The electronics in a farm drone's nose need an upper shell that also carries a 0.5 kg radar, two forward cameras and, stuck inside, two radio antennas. From the front frame's centre (x right, y forward, z up, mm), the frame offers M4 threads at z = 27 at (±105, -25) and (±116, 166); the radar, 106 mm across with a 74 mm stub below its face, sits at (0, 108, 98) on four M4 bolts at 45 mm radius, at 45° to the x and y axes; the cameras have 14 mm threaded barrels at (±63, 168, 73). The frame, up to z = 25 there, runs out through the shell's back and, as far forward as y = 60, its sides; power leads come in at the back near (±166, -58, 42). Modules up to z = 67 stand inside, a lower shell meets it at z = 0 and a removable front cover near y = 190, and it faces sun, rain and hosing, 30,000 a year.

Antennas inside rule out metal, and years of sun rule out most cheap plastics, so I choose ASA. At this volume it is injection moulded, with outer walls of 2.5 mm.

The radar stands on a raised round plinth with a 75 mm hole for its stub, so its bolts pull on a flat face. A brow in front carries the cameras and faces them forward. Their holes lie across the mould's opening direction, so a slide forms them.

Four deep wells bring the shell down to the frame, and M4 screws at their feet clamp 3 mm of plastic straight onto metal. The radar's weight then goes into the frame and not into the seam. The sides lean in by 3° or more, which lets the shell leave the mould. Notches at the back and sides step over the frame and let the power leads in. The front is cut on a slightly leaning plane for the cover.

CAD program (CadQuery, mm):

```python
"""Nose top."""

import math
import cadquery as cq

NODE_H = 27
NOSE_WELLS = [(105, -25), (116, 166)]
RADAR_D = 106
RADAR_STUB = (74, 30)
RADAR_BOLT_R = 45
SHELL_WALL, SHELL_R = 2.5, 6  # wall, and radius of the outer edges
RADAR_SEAT = (108, 98)
EYE = (63, 168, 73)
EYE_POD_D = 27
COVER_CUT = ((0, 190, 0), (0, 1, 0.14))
Y = cq.Vector(0, 1, 0)
Z = cq.Vector(0, 0, 1)


def tan(degrees):
    return math.tan(math.radians(degrees))


def both(points):
    """Points on the right, and their twins on the left."""
    return [(s * p[0], *p[1:]) for p in points for s in (1, -1)]


def peg(at, along, d, length, draft=0):
    """A round boss or bore, d across at its foot, that narrows by its draft."""
    if draft:
        return cq.Solid.makeCone(d / 2, d / 2 - length * tan(draft), length, cq.Vector(at), along)
    return cq.Solid.makeCylinder(d / 2, length, cq.Vector(at), along)


def block(x0, x1, y0, y1, z0, z1):
    return cq.Workplane("XY").box(x1 - x0, y1 - y0, z1 - z0, centered=False).translate((x0, y0, z0))


def beyond(point, normal):
    """All that lies outside a facet."""
    return cq.Workplane(cq.Plane(origin=point, normal=normal)).rect(6000, 6000).extrude(6000)


PAST_MIDDLE = 30


def half_faceted(facets, wall, r):
    """The right half of the body behind facets (point, outward normal), each moved in by wall, with edges rounded to r."""
    half = block(-PAST_MIDDLE, 900, -900, 900, -900, 1200)
    for p, n in facets:
        normal = cq.Vector(n).normalized()
        half = half.cut(beyond(cq.Vector(p) - normal * wall, normal))
    return half.edges().filter(lambda e: e.Center().x > 1 - PAST_MIDDLE).fillet(r - wall)


def faceted(facets, wall, r):
    half = half_faceted(facets, wall, r).cut(beyond((0, 0, 0), (-1, 0, 0)))
    return half.union(half.mirror("YZ"))


def flanks(half_outline, z, leans):
    """Facets through the edges of a half outline at z, from the back to the front; each leans in above z, or below it if negative."""
    edges = zip(half_outline, half_outline[1:], leans)
    return [((*a, z), (b[1] - a[1], a[0] - b[0], math.dist(a, b) * tan(lean))) for a, b, lean in edges]


def above(z):
    return block(-900, 900, -900, 900, z, z + 900)


def below(z):
    return block(-900, 900, -900, 900, z - 900, z)


WELL_FLOOR = 3


def well(x, y, foot):
    """The hollow of a screw well whose foot stands on the frame, and its boss."""
    return peg((x, y, foot + WELL_FLOOR), Z, 8, 130, -0.55), peg((x, y, foot), Z, 12, 130, -0.55)


def hollowed(skin, room, wells, openings):
    for w in wells:
        room = room.cut(well(*w)[1])
    shell = skin.cut(room)
    for x, y, foot in wells:
        shell = shell.cut(peg((x, y, foot - 1), Z, 4.5, WELL_FLOOR + 2))
    for opening in openings:
        shell = shell.cut(opening)
    return shell


def hollow_of(facets, wall, r):
    """A recess: the room inside the shell keeps a wall's distance from it."""
    return faceted(facets, -wall, r)


NOSE_CHEEK = ((152, 60, 76), (0.8, 0.24, 0.75))
NOSE_NOTCH = 30
NOSE_PLAN = [(0, -58), (182, -58), (182, 20), (168, 105), (140, 202), (92, 243), (0, 243)]
NOSE_TOP_WELLS = [(x, y, NODE_H) for x, y in both(NOSE_WELLS)]


def nose_upper(wall=0):
    facets = [
        *flanks(NOSE_PLAN, 0, (3, 6, 8, 10, 22, 36)),
        ((0, 175, 60), (0, 0.33, 1)),
        NOSE_CHEEK,
        ((0, 0, -20), (0, 0, -1)),
    ]
    return faceted(facets, wall, SHELL_R)


def nose_top_body(wall=0):
    valley = [
        ((0, 0, 90), (0, 0, -1)),
        ((76, 60, 90), (1, 0.12, -0.9)),
        ((0, 0, 170), (0, 0, 1)),
        ((0, 130, 0), (0, 1, 0)),
        ((0, -90, 0), (0, -1, 0)),
    ]
    plinth = peg((0, RADAR_SEAT[0], 50), Z, RADAR_D + 14 - 2 * wall, RADAR_SEAT[1] - 50 - wall, 4)
    front = EYE[1] + 1 - wall
    brow_plan = (
        cq.Sketch()
        .polygon([(-64 + wall, 95), (64 - wall, 95), (82 - wall, front), (-82 + wall, front), (-64 + wall, 95)])
        .vertices()
        .fillet(8 - wall)
    )
    brow = (
        cq.Workplane("XY", origin=(0, 0, 45))
        .placeSketch(brow_plan)
        .extrude(EYE[2] + 16 - wall - 45, taper=2)
    )
    pods = below(EYE[2] + 3 - wall)
    for x, _, z in both([EYE]):
        pods = pods.union(peg((x, 90, z), Y, EYE_POD_D - 2 * wall, 90))
    return nose_upper(wall).cut(hollow_of(valley, wall, 3)).union(plinth).union(brow.intersect(pods))


def nose_top_skin():
    skin = nose_top_body().intersect(above(0))
    for w in NOSE_TOP_WELLS:
        skin = skin.cut(well(*w)[0])
    return skin


EYE_D, EYE_T = 14, 2.5


def eye_frames():
    """On the inside of the brow, looking forward."""
    return [cq.Vector(x, y + 1 - EYE_T - (z - 45) * tan(2), z) for x, y, z in both([EYE])]


def eye_cores():
    return [peg(f - Y * 0.6, Y, EYE_D + 0.7, 150, -0.6) for f in eye_frames()]


y, z = RADAR_SEAT
radar_bolts = (
    cq.Workplane("XY", origin=(0, y, z - 4))
    .polarArray(RADAR_BOLT_R, 45, 360, 4)
    .circle(4.5 / 2)
    .extrude(5)
)
frame_way = [
    cq.Workplane("XY", origin=(s * 170, 0, -1)).rect(60, 160).extrude(34, taper=1.5) for s in (1, -1)
] + [block(-150, 150, -80, -48, -1, NOSE_NOTCH)]
trunk_way = [
    cq.Workplane("XY", origin=(s * 173, -61, 20)).rect(54, 38).extrude(42, taper=2) for s in (1, -1)
]
openings = [
    peg((0, y, z - 4), Z, RADAR_STUB[0] + 1, 5),
    radar_bolts,
    *frame_way,
    *trunk_way,
    *eye_cores(),
    beyond(*COVER_CUT),
]

result = hollowed(nose_top_skin(), nose_top_body(SHELL_WALL), NOSE_TOP_WELLS, openings)
```
